- Two of these hold a small camera between them in the nose of a quadcopter and let it tilt.
- Measure from the tilt axis.
- Camera: 19 mm wide, with an M2 thread on the axis in each side and a 0.3 mm washer between. It weighs 8 g. The lens reaches 18.5 mm ahead.
- Floor plate: 3 mm thick, top face 13.5 mm below the axis, with slots 2.75 x 7.25 mm centred 14.5 and 32.5 mm behind it.
- Roof plate: 2 mm thick, underside 13.5 mm above. Its slots are 2.75 mm wide: 6.25 mm long at 5 mm behind, and 4.25 mm long at 33 mm behind.
- The angle is set by hand and must hold in flight.
- Nose-first crashes are common.
- 10,000 a year.

The plate stands between floor and roof, so tabs in their slots locate it and no screws are needed there. Sheet 2.5 mm thick fits the 2.75 mm slots with 0.25 mm of play. 7075-T6 takes knocks at the nose, and the flat shape is drilled and routed in one go.

Between the tabs it is 27 mm high, the full gap. The tabs stop 0.25 mm short of the plates' far faces. Their root corners are drilled 1.2 mm, because a round cutter would leave metal that keeps the shoulders from seating.

One 2.2 mm hole takes the M2 screw. Tightening it squeezes plate, washer and camera together, and friction holds the 8 g camera. An 18 x 15 mm window saves weight. The front reaches 13 mm ahead of the axis, so 5.5 mm of a level lens stays exposed.

CAD program (FreeCAD, mm):

```python
"""Camera plate, drawn lying flat. x runs to the rear and y up from the floor plate's top face, so the tilt axis is at x = -98.5, y = 13.5.
What the lists call y is the quadcopter's own y, and is drawn along x."""

import math

import FreeCAD as App
import Part
from FreeCAD import Vector

LOWER_T, ARM_T, MAIN_T, TOP_T, SIDE_T = 3, 7, 3, 2, 2.5
POST_H = 27
BUTTON_HEADS = {3: (5.7, 1.65, 2), 4: (7.6, 2.2, 2.5)}  # ISO 7380: across, high, key
M4_WASHER = (9, 4.3, 0.8)  # ISO 7089
Z_LOWER = BUTTON_HEADS[4][1] + M4_WASHER[2]  # the quadcopter stands on the heads of its arm bolts
Z_ARM = Z_LOWER + LOWER_T
Z_MAIN = Z_ARM + ARM_T
Z_DECK = Z_MAIN + MAIN_T
M2_CLEAR = 2.2
TAB_PLAY, RELIEF_D = 0.25, 1.2  # drilled corners at the tabs' roots let the shoulders seat
TOP_TABS = [(-65.5, 4), (-93.5, 6)]  # y, length
FOOT_TABS = [(-66, 7), (-84, 7)]
CAMERA_Y = -98.5
Z_CAMERA = Z_DECK + POST_H / 2
SIDE_NOSE = [(-101, POST_H, 0), (-111.5, 15, 3), (-111.5, 9, 3), (-107.5, 0, 0)]  # y, height, radius
SIDE_BACK = [(-60, 0, 0), (-64, POST_H / 2, 8), (-60, POST_H, 0)]
SIDE_WINDOW = [(-88, 6, 3), (-70, 6, 3), (-70, 21, 3), (-88, 21, 3)]


def rounded(corners):
    """A face through corners (x, y, radius)."""
    points = [Vector(x, y, 0) for x, y, radius in corners]
    arcs = []
    for i, (x, y, radius) in enumerate(corners):
        corner = points[i]
        if not radius:
            arcs.append((corner, None, corner))
            continue
        back = (points[i - 1] - corner).normalize()
        ahead = (points[(i + 1) % len(points)] - corner).normalize()
        half = back.getAngle(ahead) / 2
        setback = radius / math.tan(half)
        middle = corner + (back + ahead).normalize() * (radius / math.sin(half) - radius)
        arcs.append((corner + back * setback, middle, corner + ahead * setback))
    edges = []
    for i, (start, middle, end) in enumerate(arcs):
        if middle is not None:
            edges.append(Part.Arc(start, middle, end).toShape())
        edges.append(Part.LineSegment(end, arcs[(i + 1) % len(arcs)][0]).toShape())
    return Part.Face(Part.Wire(edges))


def tab_roots():
    return [(y + end * length / 2, z) for tabs, z in ((FOOT_TABS, 0), (TOP_TABS, POST_H)) for y, length in tabs for end in (-1, 1)]


SIDE_HOLES = {M2_CLEAR: [(CAMERA_Y, Z_CAMERA - Z_DECK)], RELIEF_D: tab_roots()}

plate = rounded(SIDE_NOSE + SIDE_BACK).extrude(Vector(0, 0, SIDE_T))

tabs = []
for y, length in FOOT_TABS:
    height = MAIN_T - TAB_PLAY
    tabs.append(Part.makeBox(length, height, SIDE_T, Vector(y - length / 2, -height, 0)))
for y, length in TOP_TABS:
    tabs.append(Part.makeBox(length, TOP_T - TAB_PLAY, SIDE_T, Vector(y - length / 2, POST_H, 0)))
plate = plate.multiFuse(tabs).removeSplitter()

plate = plate.cut(rounded(SIDE_WINDOW).extrude(Vector(0, 0, SIDE_T)))

for d, places in SIDE_HOLES.items():
    for x, y in places:
        plate = plate.cut(Part.makeCylinder(d / 2, SIDE_T + 2, Vector(x, y, -1)))

result = plate
Part.show(result)
```
